- Holds a whisker switch under the cable at the front of a climbing robot, to feel for things that hang from the sheath.
- Datum: x from the cable's mid-plane, y from the hood's front, z from its axis.
- Floor: upper face at z = -243, with 3.4 mm holes at (-60, 14) and (-28, 14).
- Room in y: from an end plate at 4.5 to a wheel's rim at 33. In front of the switch, the plate's upper edge lies at about z = -172.
- Switch: 18 mm thick, its back at y = 26, two M3 screws 18 mm apart. Its middle is at x = -32, z = -157 for cables up to 150 mm, and 38 mm lower for thicker ones. The crew changes it with one key.
- The thickest cable, 200 mm, has its axis at z = -41 and needs 12 mm of air all round.
- The switch's lead needs a hold.
- Light knocks, rain; 20 a year.

A light switch on a flat floor needs only an angle: 3 mm 5052, laser cut and folded once, 57 mm wide. The upright's front face lies at y = 26 to seat the switch, and its back at 29, which leaves 4 mm to the wheel. The foot points forward, over the floor's holes.

The foot has two M3 threads, so its screws come from below and need no nuts in a tight corner. The upright has two pairs of M3 threads 38 mm apart, so that the crew can move the switch by its two screws alone. At the lower place the screws, at z = -195, lie over 20 mm below the end plate's upper edge, and the switch's front at y = 8 leaves only 3.5 mm to the plate, so as drawn, with the plate closed there, neither screw nor key gets in. The end plate's designer is therefore asked for two 7 mm holes in line with the lower threads, at x = -41 and -23, z = -195, which pass the 5.5 mm heads of M3 cap screws and their key. Until the plate has them, the crew can't use the lower place.

The upright rises to z = -130 at its outer side, but the thickest cable would come too close further in. Its upper edge is therefore cut to a 112 mm radius about that cable's axis: 100 plus the 12 mm of air. The upper pair of threads still keeps over 4 mm of metal to this edge. Two 7 mm holes beside the switch take cable ties.

The part in FreeCAD (millimetres):

```python
"""Switch bracket. Drawn as it lies in the robot; its upper edge is dished round the thickest stay."""

from math import cos, radians, sqrt
import FreeCAD as App
import Part
from FreeCAD import Vector

STAY_D = 130
STAY_MOST, RIB_ROOM = 200, 12  # the thickest stay, and the room round it for its ribs and the wheels' lift over them
SEAM = 0.5
PLATE = 3
CHEEK_T = 4
FLANK = 32
APEX_R = 16
AXLE = APEX_R + STAY_D / 2 / cos(radians(FLANK))
FACE_Y = SEAM + CHEEK_T
TRAY_Z = -246
FLOOR_Z = TRAY_Z + PLATE
SWITCH_X = -32
SWITCH_Z = -157
SWITCH_Y = 26
SWITCH_HOLES = 18
SWITCH_DROP = 38  # its second place, for cables over 150
BRACKET_X, BRACKET_TOP, BRACKET_SCREWS = (-72, -15), -130, [(-60, 14), (-28, 14)]
RIGHT = Vector(1, 0, 0)
BACK = Vector(0, 1, 0)
DOWN = Vector(0, 0, -1)


def folded(x, front, back, floor, top, radius, thickness):
    """The section of a folded sheet."""
    y, z = back - radius, floor + radius  # the centre of the bend
    inner = radius - thickness

    def bend(r):
        return Part.Arc(Vector(x, y, z - r), Vector(x, y + r / sqrt(2), z - r / sqrt(2)), Vector(x, y + r, z)).toShape()

    outside = Part.makePolygon([Vector(x, back, z), Vector(x, back, top), Vector(x, back - thickness, top), Vector(x, back - thickness, z)])
    inside = Part.makePolygon([Vector(x, y, floor + thickness), Vector(x, front, floor + thickness), Vector(x, front, floor), Vector(x, y, floor)])
    return Part.Face(Part.Wire([bend(radius), *outside.Edges, bend(inner), *inside.Edges]))


def pair(distance, centre=(0, 0)):
    return [(centre[0] - distance / 2, centre[1]), (centre[0] + distance / 2, centre[1])]


def drill(shape, way, diameter, depth, points):
    """Holes into the face that the points lie on."""
    return shape.cut([Part.makeCylinder(diameter / 2, depth, point, way) for point in points])


def on_face(points):
    return [Vector(x, SWITCH_Y, z) for x, z in points]


back, (left, right) = SWITCH_Y + PLATE, BRACKET_X
stay_z = AXLE - APEX_R - STAY_MOST / 2 / cos(radians(FLANK))
part = folded(left, FACE_Y + 2, back, FLOOR_Z, BRACKET_TOP, 2 * PLATE, PLATE).extrude(RIGHT * (right - left))
part = drill(part, DOWN, 3, PLATE, [Vector(x, y, FLOOR_Z + PLATE) for x, y in BRACKET_SCREWS])
part = drill(part, BACK, STAY_MOST + 2 * RIB_ROOM, PLATE, on_face([(0, stay_z)]))
part = drill(part, BACK, 3, PLATE, on_face(pair(SWITCH_HOLES, (SWITCH_X, SWITCH_Z)) + pair(SWITCH_HOLES, (SWITCH_X, SWITCH_Z - SWITCH_DROP))))
part = drill(part, BACK, 7, PLATE, on_face([(left + 10, z) for z in (-146, -161)]))  # for cable ties

result = part
Part.show(result)
```
